Job: hold a frame of track rollers at a fixed distance from the robot's hull. The frame's inner plate is 3 mm aluminium, and its face must stand 18 from the hull's outer face; the hull wall is 3 mm aluminium too. An M8 stainless bolt at each of three points per side passes from inside the hull, through your part and the plate, into a tapped post. Preload is about 10 kN.

In the worst case the rollers carry half the robot's 367 N on one side, so each point takes 61 N upward, 51 out from the hull. It lives in spray and grit. Six per robot, 1,800 a year.

A plain sleeve is enough, because the bolt does the holding and the sleeve only has to stay clamped. Its length is the 18 mm gap.

The diameter comes from the thin sheets on either side. At 24 outside, less the 0.5 chamfers, and 8.5 inside, the end face is 359 mm². The 10 kN preload presses the sheet with 28 MPa, which soft 5052 stands without creeping. The overhung load makes 61 × 51 = 3,100 N mm; on the end face's section modulus of 1,170 mm³ that relieves one edge by 2.65 MPa. Keeping that edge shut takes 2.65 × 359, or about 950 N, a tenth of the preload.

The 8.5 bore clears the M8 bolt while keeping the sleeve near centre. At 1,800 a year it is a quick bar job on the lathe: 6061, drilled, chamfered and parted off.

CAD program (FreeCAD, mm):

```python
"""Track spacer."""

import FreeCAD as App
import Part
from FreeCAD import Vector

LEAD_IN = 0.5
HULL_X = 162
TRACK_X = 180
POST_BORE = 8.5

bore = POST_BORE
d = 24
length = TRACK_X - HULL_X
edge = LEAD_IN

tube = Part.makeCylinder(d / 2, length)
tube = tube.makeChamfer(edge, [e for e in tube.Edges if isinstance(e.Curve, Part.Circle)])
tube = tube.cut(Part.makeCylinder(bore / 2, length + 2, Vector(0, 0, -1)))

result = tube
Part.show(result)
```
